A front ring holds the window of an oil-filled gauge onto its case. Damaged gauges are replaced, so it never has to come off again.

Heights are from the outside of the case's back.
- Case: its mouth has an outside radius of 53.3 mm and ends at height 31 mm. Behind it is a shoulder at height 20 mm, where the case narrows to 50 mm radius with rounded corners.
- Window: flat front at height 34.5 mm; a ridge of 51.5 mm radius rises to 35.6 mm and takes the clamping force. The brim's radius is 53.2 mm.
- At least 85 mm of the dial must stay visible.
- The ring keeps the window seated against 1 bar from inside, about 870 N in all.
- Outside diameter under 120 mm; seen by the user, hosed down.
- 20,000 a year, at low cost.

Since nobody reopens the gauge, I close the ring for good by rolling its skirt behind the case's shoulder. That needs no threads, lugs or screws, and it spreads 870 N over nearly the whole circumference, about 2.7 N per millimetre.

Rolling wants thin, soft sheet, so the ring is drawn from 0.46 mm stainless 304 and polished. It is drawn with a straight skirt. On the case the end turns in to a radius of 51.1 mm, 2.2 mm inside the edge of the shoulder.

The skirt's inside radius is 53.54 mm, which passes the case's mouth with 0.24 mm to spare. The outside diameter comes to 108 mm.

The front slopes up at 22 degrees from a narrow flat lip to a rounded crown. The crown's inside peaks at 51.5 mm radius, right on the window's ridge, so the force goes down close to the case's rim. The opening is 95 mm. A 9 mm wide notch interrupts the skirt at the top.

CAD program (FreeCAD, mm):

```python
"""Bezel. As rolled behind the case's flange; with skirt_end, as drawn, straight down to that height."""

import FreeCAD as App
import Part
from FreeCAD import Vector
from math import radians, sin, tan

BEZEL_R, BEZEL_T, SIGHT_R = 54, 0.46, 47.5
LIP_Z, LIP_W, DISH, CROWN_R = 35, 0.8, 22, 2.5
NOTCH_W, NOTCH_Z, NOTCH_R = 9, 25, 2
CASE_T = 0.76
MOUTH_R = 53.3
FLANGE_Z = 20
FLANGE_CORNER_R = 1.25
WINDOW_Z = LIP_Z - BEZEL_T


def rounded(*corners):
    """A face in the XZ plane from its corners (x, z) or (x, z, radius)."""
    points = [Vector(c[0], 0, c[1]) for c in corners]
    stops = []
    for i, corner in enumerate(corners):
        point = points[i]
        if len(corner) == 2:
            stops.append([point])
            continue
        radius = corner[2]
        back = (points[i - 1] - point).normalize()
        ahead = (points[(i + 1) % len(points)] - point).normalize()
        half = back.getAngle(ahead) / 2
        reach = radius / tan(half)
        middle = (back + ahead).normalize() * (radius / sin(half) - radius)
        stops.append([point + back * reach, point + middle, point + ahead * reach])

    edges = []
    for i, stop in enumerate(stops):
        edges.append(Part.LineSegment(stops[i - 1][-1], stop[0]).toShape())
        if len(stop) == 3:
            edges.append(Part.Arc(*stop).toShape())
    return Part.Face(Part.Wire(edges))


def turned(*corners):
    """A solid of revolution from its half section (radius, z)."""
    return rounded(*corners).revolve(Vector(0, 0, 0), Vector(0, 0, 1), 360)


def bezel_crown():
    """The outer and inner line of the dished front, from the flat lip to the skirt."""
    slope, inside = tan(radians(DISH)), BEZEL_R - BEZEL_T
    bend, inner_bend = SIGHT_R + LIP_W, SIGHT_R + LIP_W + BEZEL_T * tan(radians(DISH / 2))
    outer = [(bend, LIP_Z, 1.5), (BEZEL_R, LIP_Z + (BEZEL_R - bend) * slope, CROWN_R)]
    inner = [(inner_bend, WINDOW_Z, 1.5 + BEZEL_T), (inside, WINDOW_Z + (inside - inner_bend) * slope, CROWN_R - BEZEL_T)]
    return outer, inner


skirt_end = None

outer, inner = bezel_crown()
inside = BEZEL_R - BEZEL_T
roll_r = inside - MOUTH_R + FLANGE_CORNER_R + CASE_T
if skirt_end:
    outer, inner = outer + [(BEZEL_R, skirt_end)], inner + [(inside, skirt_end)]
else:
    edge = inside - roll_r - 0.2
    outer += [(BEZEL_R, FLANGE_Z - BEZEL_T, roll_r + BEZEL_T), (edge, FLANGE_Z - BEZEL_T)]
    inner += [(inside, FLANGE_Z, roll_r), (edge, FLANGE_Z)]
bezel = turned((SIGHT_R, WINDOW_Z), *inner, *outer[::-1], (SIGHT_R, LIP_Z))
notch = rounded(
    (-NOTCH_W / 2, 0),
    (-NOTCH_W / 2, NOTCH_Z, NOTCH_R),
    (NOTCH_W / 2, NOTCH_Z, NOTCH_R),
    (NOTCH_W / 2, 0),
).extrude(Vector(0, BEZEL_R, 0))

result = bezel.cut(notch)
Part.show(result)
```
